- Turns a key's quarter turn into the stroke of two opposite latch bars in a door. Datum: its axis at the door's face; depths inward.
- Key: T head 13.5 x 5, reaching up to 12 deep, upright when locked; up to 1.7 N m.
- Bars: one pin each, 6 across, from depth 8.75 out to 6.0. Radius 32 locked, 24 open, 40 N each. Load on the bars must not turn this piece back.
- Bearing: ring of 25.6 bore, depth 10.5 to 21. In it a level rib, 3 thick, from depth 18, to stop the turn at both ends.
- Cover: back at depth 2.5, with a ring of 41.5 radius that steps in to 39 between the end positions; use it to hold both ends.
- No grease or metal; washed at 70 °C.
- 200,000 a year.

Socket, hub, slots and springs all open along one axis, so a simple injection mould makes the whole piece. PC is tough enough for the key and springy enough for the detents.

Two spiral slots, 6.25 mm wide, take the pins from 32 to 24 mm. The first 10 degrees from locked keep a constant radius, so a bar's push has no lever to turn the disc. The rest follows a cosine. Its steepest part moves 9 mm per radian: 2 x 40 N x 9 mm = 0.72 N m before friction, well under 1.7. Each slot lies between 2 mm walls, 2.75 mm high, on the back of the 2.5 mm disc.

The hub is 25.5 mm across and runs in the ring. Two quarters of its end are cut away round the rib, which leaves 90 degrees of turn. Two fingers, 1.4 mm thick, carry noses at 41.5 mm that spring into the cover's steps.

The part in build123d (millimetres):

```python
"""Cam. Drawn locked, with its axis on the origin; the door's face is z = 0."""

from math import cos, pi
from build123d import *

DRAFT, RIB_DRAFT = 1, 0.6
PLAY = 0.25  # running fits
THIN = 2
CUT = Mode.SUBTRACT
KEY_W = 5.3
KEY_L = 14
KEY_DEPTH = 12
TURN = 90
DOOR_WALL = 3
RIB = 1.9
COVER_T = 2.5
STEP = 18
FLOOR = 21
CAM_R = 37.5
CAM_FLAT = 30
HUB_D = 25.5
CAM_GAP = [(7, CAM_R), (7, 20), (15, 11), (CAM_R, 11), (CAM_R, 6), (CAM_FLAT, 6)]  # the bite out of each side of the disc
GRIP_Y, GRIP_R = (23, 27.5, 32), 1.5  # finger grips in each bite
CAM_FRONT, CAM_T, CAM_BACK = 3.25, 2.5, 8.5
PIN_D, PIN_R, STROKE, DWELL = 6, 32, 8, 10
NOSE_R = 41.5
FINGER_L, FINGER_T = 20, 1.4
FINGER = [(26, -26), (32, -FINGER_L), (37, -9), (38, -4), (NOSE_R, -0.3), (NOSE_R, 0.3), (39.5, 3)]  # its outer side


def at(depth):
    """The plane at a depth behind the door's face, for the pieces of the door."""
    return Plane.XY.offset(-depth)


def drafted(sketch, amount, angle=DRAFT, mode=Mode.ADD, blend=0):
    """Extrudes a sketch with draft: at a positive angle it narrows as it leaves its plane. blend rounds its far edges."""
    plane = sketch.workplanes[0]
    neutral = Plane(plane.origin, z_dir=plane.z_dir * amount)
    solids = extrude(amount=amount, mode=Mode.PRIVATE).solids()
    solids = [s.draft(s.faces() - s.faces().filter_by(plane), neutral, angle) for s in solids]
    if blend:
        solids = [s.fillet(blend, s.faces().sort_by(Axis(neutral.location))[-1].edges()) for s in solids]
    add(solids, mode=mode)


def patch(x0, x1, y0, y1, mode=Mode.ADD):
    """A rectangle given by its sides."""
    Polygon((x0, y0), (x1, y0), (x1, y1), (x0, y1), mode=mode)


def cam_track(width):
    """One spiral slot: a dwell at the locked end, then a smooth fall by the stroke."""
    rise = TURN - DWELL
    radii = [(a, PIN_R - STROKE * (1 - cos(pi * max(a - DWELL, 0) / rise)) / 2) for a in range(0, TURN + 1, 5)]
    with BuildSketch() as s:
        with BuildLine():
            path = Spline(*[Vector(0, r).rotate(Axis.Z, a) for a, r in radii], tangents=[(-1, 0), (0, -1)], mode=Mode.PRIVATE)
            outer, inner = [Spline(*[path @ (k / 18) + (path % (k / 18)).rotate(Axis.Z, side) * width / 2 for k in range(19)]) for side in (-90, 90)]
            for end, way in ((0, -1), (1, 1)):
                ThreePointArc(outer @ end, path @ end + (path % end) * way * width / 2, inner @ end)
        make_face()
    return s.sketch


slot = PIN_D + PLAY
with BuildPart() as p:
    with BuildSketch(at(CAM_FRONT + CAM_T)) as s:
        Circle(CAM_R)
        with PolarLocations(0, 2):
            Polygon((CAM_FLAT, -FINGER_L), (NOSE_R, -FINGER_L), (NOSE_R, CAM_R), *CAM_GAP, mode=CUT)
            with Locations(*[(CAM_GAP[0][0], y) for y in GRIP_Y]):
                Circle(GRIP_R)
    drafted(s, CAM_T)
    # Spiral slots, walled on the back
    for width, mode in ((slot + 2 * THIN, Mode.ADD), (slot, CUT)):
        with BuildSketch(at(CAM_FRONT + CAM_T)):
            with PolarLocations(0, 2):
                add(cam_track(width))
        extrude(amount=CAM_FRONT + CAM_T - CAM_BACK, mode=mode)
    # Detent fingers
    for depth in (CAM_FRONT, CAM_BACK - PLAY):
        with BuildSketch(at(CAM_FRONT + CAM_T)) as s:
            with PolarLocations(0, 2):
                Polygon(*FINGER, *[(x - FINGER_T, y) for x, y in reversed(FINGER)])
        drafted(s, CAM_FRONT + CAM_T - depth, RIB_DRAFT)
    # Hub with the key socket, cored from behind
    for depth in (COVER_T + PLAY, FLOOR - PLAY):
        with BuildSketch(at(CAM_FRONT + CAM_T)) as s:
            Circle(HUB_D / 2)
        drafted(s, CAM_FRONT + CAM_T - depth, RIB_DRAFT)
    with BuildSketch(at(CAM_FRONT + CAM_T)) as s:
        Circle(HUB_D / 2 - THIN)
    drafted(s, -FLOOR, -RIB_DRAFT, CUT)
    with BuildSketch(at(CAM_FRONT + CAM_T)) as s:
        RectangleRounded(KEY_W + 2 * RIB, KEY_L + 2 * RIB, RIB)
    drafted(s, CAM_FRONT - KEY_DEPTH, RIB_DRAFT)
    with BuildSketch(at(KEY_DEPTH)) as s:
        Rectangle(KEY_W, KEY_L)
    drafted(s, KEY_DEPTH, -RIB_DRAFT, CUT)
    # Two quarters of the hub's end are cut away: the casing's stop rib lies in them
    with BuildSketch(at(STEP - PLAY)):
        with PolarLocations(0, 2):
            patch(-DOOR_WALL / 2, HUB_D, -DOOR_WALL / 2, HUB_D)
    extrude(amount=-FLOOR, mode=CUT)

result = p.part
```
